Rotor blade set for a toy quadcopter, turning anticlockwise seen from above. Heights in mm from the top of the gear housing's neck.
- Thrust: 26 g at 14,100 rpm for no more than 1.9 mN·m; top speed 16,000 rpm.
- Shaft: 1.47 diameter with a flush knurl from 0.5 to 2.7, a shoulder at 2.9, then a 1.0 tip up to 3.7. It is pushed on by hand and must stop at the right height by itself.
- Below: the neck, 4.6 across at its top and 5.6 at its foot; the gear housing, 11.6 across, top at −1.6; the arm, top at −3.0.
- Around: guard posts 30.7 from the axis. The guard's upper rim is at 6.
- It hits fingers, curtains and walls, and must not shatter.
- 120,000 a year.

It will strike things, so I mould it in PP, which bends where a stiffer plastic would chip. Three blades on a 58 mm circle leave 1.7 mm to the guard's posts.

The blades are broad, up to about 8.8 mm seen from above, and pitched at about 29° near the root and 20° at the tip, since the tip moves faster through the same air. The section is cambered with a round nose. It is about 2 mm deep at the hub, where the pull of the whole blade arrives, and thins to 0.9 mm at the tip, close to the least that PP fills.

The 4.4 mm hub has a 1.39 mm bore, 0.08 under the shaft, with a step that lands on the shaft's shoulder. That puts its underside 0.3 mm above the neck. The blade roots are cut back underneath to end level with the hub, so they clear the neck too.

The model, in FreeCAD:

```python
"""Anticlockwise propeller. The top of the gear housing's neck, the brief's zero, lies at z = 15."""

from math import radians, sqrt, tan
import FreeCAD as App
import Part
from FreeCAD import Vector

DRAFT = 0.6
LEAN = tan(radians(DRAFT))
NECK_D = 5
SHAFT_D = 1.47
PILOT_D, SHOULDER_Z = 1, 17.9  # the tip that shows in the hub, and the shoulder that stops the propeller
KNURL_FIT = 0.08
PROP_BORE = SHAFT_D - KNURL_FIT
PROP_R, BLADES, HUB_D, HUB_Z, HUB_TOP = 29, 3, 4.4, 15.3, 18.7
BLADE_LEAD, BLADE_TRAIL, BLADE_KNEE, BLADE_TIP_TRAIL = 1.5, -7.4, 7.8, -6.6  # the plan, across and along the blade
BLADE_ROWS = ((0, 18.3, 13.4, 2.5, 0.18), (5, 18.3, 13.4, 1.7, 0.22), (10, 18.2, 13.6, 1.2, 0.27), (20, 17.9, 14.1, 0.95, 0.3), (30, 17.5, 14.6, 0.9, 0.3))
BLADE_CAMBER, BLADE_WALL = 0.5, 0.82  # the wall is the least depth at which PP fills
RELIEF_R, RELIEF_BEVEL = NECK_D / 2 + 0.1, 1  # over the housing's neck the blades' roots end level with the hub
CHORD_STATIONS = {0: 0.4, 0.02: 0.7, 0.07: 0.97, 0.18: 1, 0.3: 1, 0.45: 1, 0.6: 1, 0.75: 1, 0.87: 0.97, 0.94: 0.78, 1: 0.4}  # share of the chord: what the rounded edges leave of the wall


def boss(d, root, tip):
    """A round boss or hole with draft, on the z axis."""
    way = 1 if tip > root else -1
    return Part.makeCone(d / 2, d / 2 - abs(tip - root) * LEAN, abs(tip - root), Vector(0, 0, root), Vector(0, 0, way))


def lead_in(d, mouth, way, size=0.3):
    """The chamfer at the mouth of a bore on the z axis that runs the given way."""
    return Part.makeCone(d / 2 + size, d / 2 - 0.1, size + 0.1, Vector(0, 0, mouth), Vector(0, 0, way))


def rod(d, start, end):
    run = Vector(*end) - Vector(*start)
    return Part.makeCylinder(d / 2, run.Length, Vector(*start), run)


def aerofoil(radius, high, low, thickness, crest, upper):
    """Points on one face of a blade's section, from its round nose to its fine trailing edge."""
    lead, points = BLADE_LEAD + 0.03, []
    trail = BLADE_TRAIL - 0.06 + (BLADE_TIP_TRAIL - BLADE_TRAIL) * max(0, radius - BLADE_KNEE) / (PROP_R - BLADE_KNEE)
    for s, share in CHORD_STATIONS.items():
        swell = sqrt(s / crest) * ((1 - s) / (1 - crest)) ** ((1 - crest) / crest / 2)
        z = high + (low - high) * s + 4 * BLADE_CAMBER * s * (1 - s) - BLADE_WALL * (1 - share) / 2
        points.append(Vector(radius, lead + (trail - lead) * s, z if upper else z - BLADE_WALL * share - (thickness - BLADE_WALL) * swell))
    return points


def under_blade(upper):
    """All that lies under a blade's upper or lower face. The blade points along x and leads toward +y."""
    sections = []
    for radius, *section in BLADE_ROWS:
        points = aerofoil(radius, *section, upper)
        face_line = Part.BSplineCurve()
        face_line.interpolate(Points=points, Parameters=[sqrt(s) for s in CHORD_STATIONS])
        corners = [points[-1], Vector(radius, points[-1].y, 10), Vector(radius, points[0].y, 10), points[0]]
        sides = [Part.LineSegment(a, b).toShape() for a, b in zip(corners, corners[1:])]
        sections.append(Part.Wire([face_line.toShape()] + sides))
    return Part.makeLoft(sections, True, False, False, 8)


def blade_plan():
    """The blade's outline as an upright block, from below the blade to above the hub."""
    bottom, top = 12, HUB_TOP + 1
    tip_x = sqrt(PROP_R ** 2 - BLADE_TIP_TRAIL ** 2)
    corners = [(0.8, BLADE_LEAD), (0.8, -0.8), (BLADE_KNEE, BLADE_TRAIL), (tip_x, BLADE_TIP_TRAIL), (PROP_R, BLADE_LEAD)]
    outline = Part.makePolygon([Vector(x, y, bottom) for x, y in corners + corners[:1]])
    plan = Part.Face(outline).extrude(Vector(0, 0, top - bottom))
    for (x, y), radius in zip(corners[2:], (4, 2, 0.8)):
        middle = Vector(x, y, (bottom + top) / 2)
        edge = min(plan.Edges, key=lambda e: e.CenterOfMass.distanceToPoint(middle))
        plan = plan.makeFillet(radius, [edge])
    return plan


def propeller_blade():
    relief = Part.makeCone(RELIEF_R + RELIEF_BEVEL, RELIEF_R, RELIEF_BEVEL, Vector(0, 0, HUB_Z - RELIEF_BEVEL))
    return blade_plan().common(under_blade(upper=True)).cut(under_blade(upper=False)).cut(relief)


def propeller_hub():
    hub = boss(HUB_D, HUB_Z, HUB_TOP)
    return hub.makeFillet(0.4, [e for e in hub.Edges if e.CenterOfMass.z > HUB_TOP - 0.1])


def propeller_bore():
    """Its step lands on the shaft's shoulder."""
    return [rod(PROP_BORE, (0, 0, HUB_Z), (0, 0, SHOULDER_Z)), rod(PILOT_D + 0.05, (0, 0, SHOULDER_Z), (0, 0, HUB_TOP)), lead_in(PROP_BORE, HUB_Z, 1, 0.2)]


def make_anticlockwise_propeller():
    blade = propeller_blade()
    blades = [blade.rotated(Vector(0, 0, 0), Vector(0, 0, 1), i * 360 / BLADES) for i in range(BLADES)]
    propeller = propeller_hub().multiFuse(blades).removeSplitter()
    for tool in propeller_bore():
        propeller = propeller.cut(tool)
    return propeller.removeSplitter()


result = make_anticlockwise_propeller()
Part.show(result)
```
